Needed: a seal between a fog basin's lid and its service hatch, 300 a year plus spares for dealers.

Both faces are flat polypropylene, 6 mm thick. From the common axis, the lid's opening has a radius of 60 mm, and a hand must pass it. The hatch has a radius of 74 mm. Four M4 studs stand in the lid at radius 67, at 45 degrees to the main axes. Each is locked by a hexagon nut on the lid, 7 mm across flats and 3.2 mm high. The hatch comes down on these nuts, and knurled nuts tightened by hand hold it there.

Inside are fog, splashes of chlorine or peroxide disinfectant, and air at 0.002 bar. The hatch is opened regularly for descaling, so the seal must recover each time.

The pressure is tiny and the plastic faces are not perfectly flat, so a soft seal suits better than a hard one. I choose closed-cell EPDM foam: it takes up unevenness at finger-tight force, doesn't soak up liquid, and resists the disinfectant.

The stud nuts fix the gap at 3.2 mm. Foam 4.5 mm thick is therefore squeezed by 1.3 mm, or 29 %, however hard the knurled nuts are turned. That is enough to seal without crushing the cells.

The ring runs from radius 60 to 74, so it uses the whole overlap and leaves the opening free. Its four holes are 9 mm wide, because the nuts measure 8.1 mm over their corners. On each side of a hole 2.5 mm of foam remains, so the seal is unbroken past the studs.

A steel-rule die cuts outline and holes in one stroke.

CAD program (build123d, mm):

```python
"""Hatch gasket. The nuts that hold the studs lie in its holes, and set its squeeze."""

import math
from build123d import *

HATCH_R = 74
HATCH_OPENING_R = 60
HATCH_STUD_R = 67
HATCH_GASKET_T = 4.5
HATCH_NUT_HOLE = 9


def polar(radius, bearing):
    return radius * math.sin(math.radians(bearing)), -radius * math.cos(math.radians(bearing))


HATCH_STUDS = [polar(HATCH_STUD_R, 45 + 90 * k) for k in range(4)]


def discs(holes):
    """Circles, given as {diameter: places}."""
    with BuildSketch() as sketch:
        for d, places in holes.items():
            with Locations(*places):
                Circle(d / 2)
    return sketch.sketch


UP = (Align.CENTER, Align.CENTER, Align.MIN)


def round_plate(radius, thickness, *hole_lists):
    with BuildPart() as plate:
        Cylinder(radius, thickness, align=UP)
        for holes in hole_lists:
            extrude(discs(holes), thickness, mode=Mode.SUBTRACT)
    return plate.part


result = round_plate(HATCH_R, HATCH_GASKET_T, {2 * HATCH_OPENING_R: [(0, 0)], HATCH_NUT_HOLE: HATCH_STUDS})
```
